The top and flanks of a robot vacuum, about 346 × 348 mm in plan and 80 high, take knocks from furniture and wet hands; 30,000 a year are needed, and positions are from the floor under its middle, y going back. It screws to posts 71.5 mm high at (±88, -82), (84, 86), (-112, 72), (±82, 20) and (0, -143), carries a lidar on feet at (±27, -72) and (±27, -8), z = 66, and a turret foot 91 mm wide at z = 72 with screws at (±41.5, -52) and (±41.5, -2), and seats a lid 300 × 286 mm and 4 thick, centred at y = -8, flush with the top. A bumper replaces its flanks ahead of y = -47, a rear panel and tray fill x = ±121 up to z = 66, a bin 116 × 50 mm lifts out round (-4, 33), two keys work through it at (±11, -109), the main brush's tunnel floats below it and must stop against it when its crown reaches z = 47.4 near (0, -37), fan air leaves on the +x flank, and the other flank has a 28 mm speaker at y = 21, z = 46 and a sensor window from y = -40 to -3, z = 30 to 66.

Knocks decide the material: PC-ABS, moulded with 2.2 mm walls. The flanks lean 1° so that the shell leaves its mould downward, and three side slides make the openings in the two flanks and at the rear.

A deck from z = 74 to 76 carries the lid, with a 0.7 mm gap round it behind y = -47, and runs on without a rim over the bumper's room so that the front post still has something to hold. A stepped well takes the turret's foot at z = 72 and the lidar below it, which keeps the turret low.

The bin's opening clears it by 0.6 to 0.8 mm, and two 24 mm finger holes beside it let finger and thumb take hold. On the fan's side, twelve slots 3 mm high and 15 or 16 long give about 560 mm² for the air. Five slots on the other flank let the speaker's sound out.

The part in CadQuery (millimetres):

```python
"""Upper shell."""

import math
import cadquery as cq

WALL, DRAFT, STEEP = 2, 1, 0.6  # draft of short and of tall faces
COVE = 1
PILOT, CLEAR, BOSS = 2.3, 3.2, 6  # for thread-forming screws 2.9
HALF_W, HALF_L, SIDE_R, CORNER_R = 172, 173, 320, 115
SKIRT_Z, CREASE_Z, TOP_Z, SHOULDER, SKIN = 12, 73, 80, 65, 2.2
SEAM_Y = -47
LID_W, LID_L, LID_Y, LID_R, LID_CORNER = 150, 143, -8, 300, 95
CEILING_Z, DECK_Z = 74, 76
SIDE_WINDOW = (-40, -3, 30, 66)
LOUVRE_Z, LOUVRE_PITCH, LOUVRE_H, LOUVRES, LOUVRE_Y = 30, 6, 3, 7, (13, 78)
KEY_X, KEY_Y = 11, -109
REAR_SEAM_Z = 66
LUG = (48, 80, 70, 3.4)
STEP_Y = 36
POST_Z = 71.5
SHELL_POSTS = [(88, -82), (-88, -82), (84, 86), (-112, 72), (82, 20), (-82, 20), (0, -143)]
SOCKETS = {  # the mouth of each side-entry socket on the main board's edge, and the way that it faces
    "lidar": (-10, -90, 90),
}
LIDAR_SCREWS, LIDAR_Z = [(x, y) for x in (-27, 27) for y in (-72, -8)], 66
GUARD_SCREWS, GUARD_Z = [(x, y) for x in (-41.5, 41.5) for y in (-52, -2)], 72
BRUSH_Y = -35
BRUSH_R = 19.5
TUNNEL_R = 22.3
DECK_PIVOT = (-4, 31)
DECK_FLOAT = (-2, 10)
TRAY_X = 121
BIN = (-62, 54, 8, 58)


def polar(centre, radius, angle):
    return centre[0] + radius * math.cos(math.radians(angle)), centre[1] + radius * math.sin(math.radians(angle))


def turned(point, centre, angle):
    u, v = point[0] - centre[0], point[1] - centre[1]
    return polar(centre, math.hypot(u, v), math.degrees(math.atan2(v, u)) + angle)


def spread(height, angle):
    """How far a face that leans by the angle moves over the height."""
    return height * math.tan(math.radians(angle))


def rect(z, x0, x1, y0, y1, radius=0):
    """A rectangle at height z, with round corners if it has a radius."""
    sketch = (
        cq.Workplane("XY", origin=(0, 0, z))
        .center((x0 + x1) / 2, (y0 + y1) / 2)
        .rect(x1 - x0 - 2 * radius, y1 - y0 - 2 * radius)
    )
    return sketch.offset2D(radius) if radius else sketch


def discs(z, places, d):
    return cq.Workplane("XY", origin=(0, 0, z)).pushPoints(places).circle(d / 2)


def squircle(half_w, half_l, side_r, corner_r, y=0, z=0):
    """A square with bowed sides and round corners: eight tangent arcs."""
    side, end = cq.Vector(half_w - side_r, 0), cq.Vector(0, half_l - side_r)
    chord = side - end
    reach = math.sqrt((side_r - corner_r) ** 2 - chord.Length**2 / 4)
    corner = (side + end) * 0.5 + cq.Vector(chord.y, -chord.x).normalized() * reach
    a, b = (c + (corner - c).normalized() * side_r for c in (side, end))
    middle = corner + ((a + b) * 0.5 - corner).normalized() * corner_r
    sketch = cq.Workplane("XY", origin=(0, y, z)).moveTo(a.x, -a.y)
    for s in (1, -1):
        sketch = (
            sketch.threePointArc((s * half_w, 0), (s * a.x, s * a.y))
            .threePointArc((s * middle.x, s * middle.y), (s * b.x, s * b.y))
            .threePointArc((0, s * half_l), (-s * b.x, s * b.y))
            .threePointArc((-s * middle.x, s * middle.y), (-s * a.x, s * a.y))
        )
    return sketch.close()


def loft(*sections):
    return cq.Workplane(obj=cq.Solid.makeLoft([s.val() for s in sections], True))


def rooted(body, z):
    """The body that hangs from height z, with its root flared."""
    ground = cq.Workplane("XY", origin=(0, 0, z)).rect(1000, 1000).extrude(1)
    return (
        ground.union(body)
        .edges()
        .filter(lambda e: abs(e.Center().z - z) < 1e-3 and e.Length() < 900)
        .fillet(COVE)
        .cut(ground)
    )


def plan(by, z):
    return squircle(HALF_W - by, HALF_L - by, SIDE_R - by, CORNER_R - by, 0, z)


def lid_plan(by, z):
    return squircle(LID_W - by, LID_L - by, LID_R - by, LID_CORNER - by, LID_Y, z)


def flank(by=0, low=SKIRT_Z - 4):
    return loft(plan(by - spread(CREASE_Z - low, DRAFT), low), plan(by, CREASE_Z))


def hood(wall=0, low=SKIRT_Z):
    """The robot's outer body, or with a wall the room inside it."""
    crease = CREASE_Z - wall * math.tan(math.radians(SHOULDER / 2))
    top = TOP_Z - wall
    body = loft(
        plan(wall - spread(crease - low, DRAFT), low),
        plan(wall, crease),
        plan(wall + spread(top - crease, SHOULDER), top),
    )
    if wall:
        body = body.edges().filter(lambda e: abs(e.Center().z - crease) < 1e-3).fillet(2 * COVE)
    return body


def louvres(side, depth, y0, y1, first=0):
    places = [((y0 + y1) / 2, LOUVRE_Z + k * LOUVRE_PITCH) for k in range(first, LOUVRES)]
    return (
        cq.Workplane("YZ", origin=(side * 180, 0, 0))
        .pushPoints(places)
        .rect(y1 - y0, LOUVRE_H)
        .extrude(-side * depth)
    )


def scoop(z, by=0):
    """Room for a fingertip behind the lid"""
    y = LID_Y + LID_L
    return rect(z, -16 - by, 16 + by, y - 11 - by, y + 11 + by, 5 + by)


def lugs():
    x0, x1, z, height = LUG
    return (
        cq.Workplane("XZ", origin=(0, 150, 0))
        .pushPoints([(s * (x0 + x1) / 2, z) for s in (1, -1)])
        .slot2D(x1 - x0 + height, height)
        .extrude(-30, taper=STEEP)
    )


def stop_height():
    """Where the brush tunnel's crown stands at the top of its float."""
    return turned((BRUSH_Y, BRUSH_R), DECK_PIVOT, -DECK_FLOAT[1])[1] + TUNNEL_R


shell = hood().cut(hood(SKIN, SKIRT_Z - 1))
shell = shell.union(rooted(lid_plan(-2.8, DECK_Z).extrude(TOP_Z - SKIN - DECK_Z), TOP_Z - SKIN))
shell = shell.cut(rect(TOP_Z, -190, 190, -190, SEAM_Y + 0.3).extrude(SKIRT_Z - 1 - TOP_Z))  # the bumper's room
shell = shell.union(lid_plan(-2.8, CEILING_Z).extrude(DECK_Z - CEILING_Z))
shell = shell.union(scoop(TOP_Z - 1, WALL).extrude(CEILING_Z - TOP_Z + 1, taper=DRAFT))
shell = shell.cut(scoop(TOP_Z).extrude(DECK_Z - TOP_Z, taper=DRAFT))
lid_room = loft(lid_plan(-0.7 + spread(TOP_Z - DECK_Z, DRAFT), DECK_Z), lid_plan(-0.7, TOP_Z))
shell = shell.cut(lid_room.faces("<Z").edges().fillet(0.6))
shell = shell.cut(
    rect(SKIRT_Z - 1, -TRAY_X - 1, TRAY_X + 1, 120, 190).extrude(REAR_SEAM_Z - SKIRT_Z + 1, taper=STEEP)
)
shell = shell.union(lugs().intersect(flank(-1.6).cut(flank(1))))

# Well for the lidar and the turret's foot
ledge_z = GUARD_Z - WALL
shell = shell.union(rooted(rect(CEILING_Z, -48, 48, -88, 6, 8).extrude(ledge_z - CEILING_Z, taper=DRAFT), CEILING_Z))
shell = shell.union(rooted(rect(ledge_z, -36.5, 36.5, -81.5, 0.5, 8).extrude(56 - ledge_z, taper=DRAFT), ledge_z))
shell = shell.cut(rect(DECK_Z, -46, 46, -86, 4, 6).extrude(GUARD_Z - DECK_Z, taper=DRAFT))
shell = shell.cut(
    rect(GUARD_Z, -34.5, 34.5, -79.5, -1.5, 6)
    .extrude(58 - GUARD_Z, taper=DRAFT)
    .faces("<Z")
    .edges()
    .fillet(COVE)
)

# Screw bosses
shell = shell.union(discs(58, LIDAR_SCREWS, BOSS + 0.4).extrude(LIDAR_Z - 58, taper=DRAFT))
shell = shell.cut(discs(LIDAR_Z, LIDAR_SCREWS, PILOT).extrude(57.2 - LIDAR_Z, taper=0.55))
shell = shell.union(discs(ledge_z, GUARD_SCREWS, BOSS + 0.4).extrude(64 - ledge_z, taper=DRAFT))
shell = shell.cut(discs(64, GUARD_SCREWS, PILOT).extrude(GUARD_Z - 64))

shell = shell.union(rect(56, -0.8, 0.8, BRUSH_Y - 8, BRUSH_Y + 4).extrude(stop_height() - 56, taper=DRAFT))
shell = shell.cut(
    rect(DECK_Z, BIN[0] - 0.8, BIN[1] + 0.8, BIN[2] - 0.6, BIN[3] + 0.8, 4).extrude(CEILING_Z - DECK_Z)
)
# finger and thumb take the bin here
shell = shell.cut(discs(DECK_Z, [(BIN[0] - 2, STEP_Y), (BIN[1] + 2, STEP_Y)], 24).extrude(CEILING_Z - DECK_Z))
lead_x = SOCKETS["lidar"][0]
shell = shell.cut(rect(56, lead_x - 6, lead_x + 6, -84, -72, 2).extrude(GUARD_Z - 56))  # the lidar's lead
shell = shell.union(discs(CEILING_Z, SHELL_POSTS, 10.5).extrude(POST_Z - CEILING_Z))
shell = shell.cut(discs(DECK_Z, SHELL_POSTS, 7).extrude(POST_Z + WALL - DECK_Z))
shell = shell.cut(discs(DECK_Z, SHELL_POSTS, CLEAR).extrude(POST_Z - DECK_Z))
shell = shell.cut(discs(DECK_Z, [(KEY_X, KEY_Y), (-KEY_X, KEY_Y)], 5).extrude(CEILING_Z - DECK_Z))

# Louvres: shallow grooves, open at their front ends
for side in (1, -1):
    shell = shell.cut(louvres(side, 25, *LOUVRE_Y).cut(flank(0.8)))
start = LOUVRE_Y[0]
shell = shell.cut(louvres(1, 20, start, start + 15, 1))
shell = shell.cut(louvres(1, 20, start + 17, start + 33, 1))
shell = shell.cut(louvres(-1, 20, start, start + 21, 2))
y0, y1, z0, z1 = SIDE_WINDOW
shell = shell.cut(
    cq.Workplane("YZ", origin=(-180, 0, 0))
    .center((y0 + y1) / 2, (z0 + z1) / 2)
    .rect(y1 - y0 - 10, z1 - z0 - 10)
    .offset2D(5)
    .extrude(20)
)

result = shell
```
